Rain that gets into the open face of a car charging connector must not creep past the contacts into the handle. A seal behind the contacts stops it. Datum: the connector's axis, x to the side, y up.

- Space: a round housing, 48.5 mm inside. The seal lies between the flat rear ends of the contact tubes and a flat retainer, which is screwed down to leave a gap of 1.5 mm.
- Five contacts pass through with 6 mm shanks, at (0,0), (±16,0) and (±8,-13.9) mm.
- Two more have 4 mm shanks, at (±8,11.2) mm.
- Three screw posts, 6.4 mm across, stand 21.5 mm from the axis at 90°, 210° and 330°.
- The seal is threaded on the cores first. Later it slides over crimp barrels of 4.4 and 2.8 mm onto the shanks.
- IP44 outdoors, up to 40 °C; the contacts run warm at 16 A.
- 20,000 a year.

All the faces to be sealed are flat or are straight round shanks, so a flat sheet is enough. One stroke of a steel-rule die cuts outline and holes, and no mould is needed.

The sheet is 2 mm thick. The retainer presses it to 1.5 mm, a squeeze of 25 %, which shuts the joint between each contact and its tube. Silicone stays elastic beside warm contacts.

The holes are 5.8 and 3.8 mm wide, 0.2 mm less than the shanks, so the rubber also grips round each of them. The crimp barrels still pass freely.

The disc is 48 mm across and leaves 0.25 mm to the housing. The screw posts need no seal, so they get 0.4 mm of play a side. Their 7.2 mm cut-outs run out through the edge as notches, which avoids slivers there. The narrowest web, between a notch and a contact hole, is 4.6 mm wide, more than twice the thickness.

CAD program (build123d, mm):

```python
"""Contact seal."""

from math import cos, radians, sin
from build123d import *

POWER_WAYS = {"PE": (0, 0), "N": (16, 0), "L3": (8, -13.9), "L2": (-8, -13.9), "L1": (-16, 0)}  # seen from the car, CP, L1 and L2 lie on the left
SIGNAL_WAYS = {"CP": (-8, 11.2), "PP": (8, 11.2)}
POWER_TUBE = 13.8
SIGNAL_TUBE = 9.3
SLEEVE_BORE = 24.2
RETAINER_SCREWS = [(21.5 * cos(radians(a)), 21.5 * sin(radians(a))) for a in (90, 210, 330)]
POWER_SOCKET = dict(mouth=27, grip=5.7, relief=6.3, depth=21, drilled=21.5, slit=19, kerf=0.8, finger=8, body=8.6, collar=10.5, shank=6, barrel=4.4, core=2.4)
SIGNAL_SOCKET = dict(mouth=17.5, grip=2.8, relief=3.2, depth=10, drilled=12, slit=11, kerf=0.8, finger=4.4, body=5.4, collar=7, shank=4, barrel=2.8, core=1.2)
WAYS = [(POWER_WAYS, POWER_TUBE, POWER_SOCKET), (SIGNAL_WAYS, SIGNAL_TUBE, SIGNAL_SOCKET)]

with BuildPart() as seal:
    with BuildSketch():
        Circle(SLEEVE_BORE - 0.2)
        with Locations(RETAINER_SCREWS):
            Circle(3.6, mode=Mode.SUBTRACT)
        for ways, _, s in WAYS:
            with Locations(*ways.values()):
                Circle(s["shank"] / 2 - 0.1, mode=Mode.SUBTRACT)
    extrude(amount=2)

result = seal.part
```
